This part clamps a gearbox to the plywood floor of a small toy, with 100,000 needed a year, and a child fits it with a screwdriver. From a datum on the floor's top at the clamp's middle, the gearbox is 18.8 mm wide, centred, and 22.4 mm high; its rear edge lies 12.5 mm behind and its 5.4 mm output shaft crosses 13 mm ahead, and a stall of 140 mN·m tips its nose up about that edge, into the clamp. Two pan-head tapping screws, 2 x 6 mm with 3.8 mm heads, enter 1.5 mm pilots at (12.8, 2.5) and (-12.8, -2.5) mm (x right, y back) and must not stick out below the 2.5 mm floor; walls stand 30 mm to each side, and an axle passes 38 mm above the floor.

The stall pushes up with 140/12.5 = 11 N, about 5.6 N a screw, so an arch moulded in ABS is ample, and the volume pays for its mould.

The arch is 14 mm long and ends 3.3 mm short of the output shaft. Its legs are 2.3 mm thick and stand 19.0 mm apart at the top, 0.1 mm clear on each side. They open slightly downward with the draft, which also helps the child slip it on.

The feet span 30 mm and are 3.5 mm thick. With the 2.5 mm floor that equals the 6 mm screw, so the points end flush. Scoops of 4.2 mm let the heads down beside the legs, at the cost of thinning each leg to about 1 mm there.

The deck and feet are cored to avoid thick sections. The legs have no slots: nothing would pass through or hook into them, legs of 2.3 mm need no coring, and a slot through each leg would need a side slide in the mould. As it is, the mould opens straight up and down, without slides.

The model, in build123d:

```python
"""Saddle."""

from math import radians, tan
from build123d import *

SCREW_HOLE = 2.2
DRAFT = 0.6
BOX_HEIGHT = 22.4
BOX_WIDTH = 18.8
SADDLE_LENGTH = 14
SADDLE_WALL = 2.3
SADDLE_PLAY = 0.1
SADDLE_TOP = 2
FOOT_SPAN, FOOT_HEIGHT, FOOT_BLEND, FOOT_RADIUS, FOOT_CORNER = 30, 3.5, 3, 4.5, 2
DECK_WIDTH, DECK_HEIGHT, DECK_NOTCH, DECK_NOTCH_PITCH = 22, 1.6, 3, 16.5
SADDLE_SCREW = (12.8, 2.5)
SADDLE_SCOOP = 4.2
FOOT_CORE, FOOT_CORE_LENGTH, FOOT_CORE_AT, FOOT_CORE_DEPTH = 2, 5.5, (12.3, -2.7), 2.5
LEAN = tan(radians(DRAFT))
UP = (Align.CENTER, Align.CENTER, Align.MIN)


def drafted(diameter, length, way=1):
    """Both radii and the length of a moulded pin that narrows (1) or widens (-1) from that diameter."""
    return diameter / 2, diameter / 2 - way * length * LEAN, length


def diagonal(point):
    return [(way * point[0], way * point[1]) for way in (1, -1)]


inner, top = BOX_WIDTH / 2 + SADDLE_PLAY, BOX_HEIGHT + SADDLE_TOP
outer, toe = inner + SADDLE_WALL, (FOOT_SPAN / 2, FOOT_HEIGHT)
ankle = (outer + (top - FOOT_HEIGHT - FOOT_BLEND) * LEAN, FOOT_HEIGHT + FOOT_BLEND)
with BuildPart() as saddle:
    with BuildSketch(Plane.XZ):
        with BuildLine():
            Polyline((0, BOX_HEIGHT), (inner, BOX_HEIGHT), (inner + BOX_HEIGHT * LEAN, 0), (FOOT_SPAN / 2, 0), toe)
            RadiusArc(toe, ankle, FOOT_RADIUS)
            Polyline(ankle, (outer, top - SADDLE_TOP / 2), (DECK_WIDTH / 2, top), (DECK_WIDTH / 2 - DECK_HEIGHT * LEAN, top + DECK_HEIGHT), (0, top + DECK_HEIGHT), (0, BOX_HEIGHT))
        make_face()
        mirror(about=Plane.YZ)
    extrude(amount=SADDLE_LENGTH / 2, both=True)
    with BuildSketch():
        RectangleRounded(FOOT_SPAN, SADDLE_LENGTH, FOOT_CORNER)
    extrude(amount=2 * top, taper=DRAFT, mode=Mode.INTERSECT)
    with BuildSketch(Plane.XY.offset(top)):
        with GridLocations(DECK_NOTCH_PITCH, SADDLE_LENGTH, 2, 2):
            Rectangle(DECK_NOTCH, DECK_NOTCH)
        RectangleRounded(DECK_WIDTH - 2 * SADDLE_TOP, SADDLE_LENGTH - 2 * DECK_NOTCH, SADDLE_TOP / 2)  # cored
    extrude(amount=DECK_HEIGHT, mode=Mode.SUBTRACT)
    with BuildSketch():
        with Locations(*diagonal(FOOT_CORE_AT)):
            SlotOverall(FOOT_CORE_LENGTH, FOOT_CORE, rotation=90)
    extrude(amount=FOOT_CORE_DEPTH, taper=DRAFT, mode=Mode.SUBTRACT)
    with Locations(*[(x, y, FOOT_HEIGHT) for x, y in diagonal(SADDLE_SCREW)]):
        Cone(*drafted(SADDLE_SCOOP, top, -1), align=UP, mode=Mode.SUBTRACT)
        Hole(SCREW_HOLE / 2, FOOT_HEIGHT)

result = saddle.part
```
